Loose glass shelves in a display cabinet rest at their four corners on supports fixed to the posts. Design that support; one piece must serve left and right corners. The datum is the axis of its fixing screw, where it meets the post's flat upright face.

- The screw is a 3.5 × 22 mm tapping screw with a pan head 6.6 mm wide and 2.9 mm high. The post's wall is 4 mm thick.
- The shelf is 4 mm thick. Its underside lies 5 mm above the axis, its end 1 mm from the post, and its side edge 5.5 mm sideways from the axis.
- A glass side pane stands 9 mm from the axis on that same side. The shelf must never strike it.
- The load is up to 52 N downward.
- It should be hard to see among the glass.
- 120,000 a year.

Clear PVC is inconspicuous and keeps the glass off the steel screw. At 120,000 a year the peg is injection moulded.

The body is a sleeve 16 mm long. It is 10 mm across at mid-length and tapers by 1.2° both ways, which gives draft and makes the shelf bear 8 mm from the post, well in from its corner. The screw takes the load: 52 N × 8 mm on a 2.6 mm core is about 240 MPa, fit for a hardened screw. Its head sinks into a recess 7.4 mm wide and 3 mm deep, which leaves 9 mm of screw for the 4 mm wall.

A 2 mm fence on the half next to the post stands 1 mm from the shelf's edge and 0.5 mm from the side pane. It reaches 4 mm above the sleeve, as high as the shelf, and equally far below. Turned half round, the same peg therefore serves the other side.

The part in OpenSCAD (millimetres):

```openscad
// Shelf peg. A clear sleeve that keeps the shelf off its screw. It is thickest halfway, so that the glass bears in from its corner.

$fn = 96;

WIDTH = 305;
GLASS = 4;
SHELF_W = 280;
EDGE_R = 0.4;
DRAFT = 0.6;
PLAY = 0.2;
PEG_AT = 18;
PEG_D = 10;
PEG_L = 16;
PEG_RECESS_D = 7.4;
PEG_BORE = 3.8;
PEG_RECESS = 3;
FENCE_T = 2;
FENCE_GAP = 1;
FENCE_WEB = 3;
POCKET_R = 0.6;

eps = 0.01;

crest = PEG_L / 2;
fence_x = (WIDTH - SHELF_W - FENCE_T) / 2 - FENCE_GAP - PEG_AT;

slope = tan(2 * DRAFT);
inset = crest * slope;  // what the draft takes off each side, from crest to end

// a fence between shelf and side pane, alike either way up
fence_in = fence_x + FENCE_T / 2;
fence_end = PEG_D / 2 + GLASS;
fence_y = fence_end - FENCE_T / 2;
web_y = FENCE_WEB / 2;

// pocket corners: centre height and centre beside the peg
pocket_y = web_y + POCKET_R;
pocket_x = -sqrt(pow(PEG_D / 2 + POCKET_R, 2) - pow(pocket_y, 2));

module fence() {
    hull()
        for (y = [-fence_y, fence_y])
            translate([fence_x, y, 0])
                cylinder(h = crest, r1 = FENCE_T / 2 - inset, r2 = FENCE_T / 2);
}

// the room between peg and fence, on one side of the web
module pocket() {
    hull()
        for (x = [fence_in + POCKET_R, pocket_x])
            translate([x, pocket_y, -eps])
                cylinder(
                    h = crest + 2 * eps,
                    r1 = POCKET_R + inset + eps * slope,
                    r2 = POCKET_R - eps * slope
                );
}

module web() {
    difference() {
        // the slanted sides run from the pocket centres to the peg axis,
        // through the points where the arcs meet the peg
        linear_extrude(height = crest)
            polygon([
                [fence_x, -pocket_y],
                [pocket_x, -pocket_y],
                [0, 0],
                [pocket_x, pocket_y],
                [fence_x, pocket_y]
            ]);
        pocket();
        mirror([0, 1, 0]) pocket();
    }
}

module root() {
    fence();
    web();
}

module bore() {
    bore_slope = PLAY / PEG_L;
    translate([0, 0, -eps])
        cylinder(
            h = PEG_L + 2 * eps,
            r1 = PEG_BORE / 2 + PLAY + eps * bore_slope,
            r2 = PEG_BORE / 2 - eps * bore_slope
        );
}

// drafted both ways from the crest, with a rounded top edge
module barrel() {
    r = 2 * EDGE_R;
    a = 2 * DRAFT;
    steps = 24;
    arc_z = PEG_L - r;
    arc_x = PEG_D / 2 - (arc_z - crest) * slope - r / cos(a);

    rotate_extrude()
        polygon(concat(
            [[0, 0], [PEG_D / 2 - inset, 0], [PEG_D / 2, crest]],
            [for (i = [0 : steps])
                let (t = a + (90 - a) * i / steps)
                [arc_x + r * cos(t), arc_z + r * sin(t)]],
            [[0, PEG_L]]
        ));
}

module peg() {
    difference() {
        union() {
            barrel();
            root();
        }
        bore();
        // for an ISO 7049 ST3.5 pan head
        translate([0, 0, PEG_L - PEG_RECESS])
            cylinder(h = PEG_RECESS + eps, d = PEG_RECESS_D);
    }
}

peg();
```
